Four leads of 2.8 mm diameter cross the floor of a greased actuator gearbox, right in front of its gears, and must be kept out of the teeth. Taking z up from that floor and y from the screw's axis, the leads come up at y 23, at x ±3 and ±9, out of a pocket that takes the floor away within 31 mm of the screw's axis, spread to x ±13.5 and ±17 by y 36 and run on to y 54; the gears turn from z 6.5 upwards, a 28 mm bearing surrounds the screw, a 15 mm boss at y 40.5 stands 5.5 mm high, and the motor's boss begins at y 54.5. Two posts at (±27.5, 54.5), 3.7 mm high and tapped M4, are there to carry the part, the leads can carry 25 A, and 5,000 sets are built a year.

The height is the problem: 2.8 mm leads below, gears at 6.5 mm. A flat roof 1.5 mm thick on the 3.7 mm posts leaves 0.9 mm over the leads and 1.3 mm under the gears.

Glass-filled nylon is stiff enough at that thickness and insulates, and the V0 grade suits leads that can carry 25 A. At this volume a simple open-and-shut mould pays.

The roof starts at y 17, 3 mm clear of the bearing, and ends at y 54 before the motor's boss. A 16.2 mm hole lets the gear pin's boss through. Two skirts at x ±21.5 reach down to the floor, support the edges and stop the leads from wandering sideways. Two ears take the M4 screws.

The part in FreeCAD (millimetres):

```python
"""Wire guard. Roofs the leads in; its skirts stand on the housing's floor.

Z = 0 is the roof's underside, 3.7 above that floor. The X_ values are heights along the screw, from another datum.
"""

import math

import FreeCAD as App
import Part
from FreeCAD import Vector

M4_CLEAR = 4.5
BOX_FLOOR = 3.5
X_FRONT = -52
X_FLOOR = X_FRONT + BOX_FLOOR
X_GUARD, GUARD_T, GUARD_W, GUARD_FROM, GUARD_TO = -44.8, 1.5, 45, 17, 54  # the leads run under a guard, ahead of the gears
GUARD_POSTS = [(s * 27.5, 54.5) for s in (1, -1)]
CLUTCH_PINION, OUTPUT_GEAR = (1.5, 14, 0.3), (1.5, 40, -0.3)
PIN_Y = OUTPUT_GEAR[0] * (OUTPUT_GEAR[1] + CLUTCH_PINION[1]) / 2
PIN_BOSS_R = 7.5


def rounded_rectangle(centre, width, length, radius):
    """A horizontal rectangular wire with rounded corners."""
    dx, dy = width / 2 - radius, length / 2 - radius
    arcs = [Part.makeCircle(radius, centre + Vector(sx * dx, sy * dy, 0), Vector(0, 0, 1), 90 * i, 90 * (i + 1))
            for i, (sx, sy) in enumerate([(1, 1), (-1, 1), (-1, -1), (1, -1)])]
    edges = []
    for arc, following in zip(arcs, arcs[1:] + arcs[:1]):
        start = arc.valueAt(arc.LastParameter)
        end = following.valueAt(following.FirstParameter)
        edges += [arc, Part.LineSegment(start, end).toShape()]
    return Part.Wire(edges)


(post_x, post_y), tail = GUARD_POSTS[0], GUARD_TO + 6

# roof
half = [(GUARD_W / 2, GUARD_FROM), (GUARD_W / 2, post_y - 12), (post_x + 4.5, post_y - 3), (post_x + 4.5, tail),
        (GUARD_W / 2 - 2, tail), (GUARD_W / 2 - 2, GUARD_TO)]
outline = half + [(-x, y) for x, y in reversed(half)]
points = [Vector(x, y, 0) for x, y in outline]
roof = Part.Face(Part.makePolygon(points + points[:1])).extrude(Vector(0, 0, GUARD_T))
roof = roof.makeFillet(1, [e for e in roof.Edges if e.BoundBox.ZLength > GUARD_T / 2])

holes = [Part.makeCylinder(PIN_BOSS_R + 0.6, GUARD_T + 2, Vector(0, PIN_Y, -1))]
holes += [Part.makeCylinder(M4_CLEAR / 2, GUARD_T + 2, Vector(x, y, -1)) for x, y in GUARD_POSTS]
for hole in holes:
    roof = roof.cut(hole)

# skirts, drafted by 1 degree
skirt_z = X_FLOOR - X_GUARD
draft = abs(skirt_z) * math.tan(math.radians(1))
skirts = []
for s in (1, -1):
    x, y = s * (GUARD_W / 2 - 1), tail - 1 - 34 / 2
    top = rounded_rectangle(Vector(x, y, 0), GUARD_T, 34, 0.5)
    foot = rounded_rectangle(Vector(x, y, skirt_z), GUARD_T - 2 * draft, 34 - 2 * draft, 0.5 - draft)
    skirts.append(Part.makeLoft([foot, top], True, True))

guard = roof.multiFuse(skirts).removeSplitter()

result = guard
Part.show(result)
```
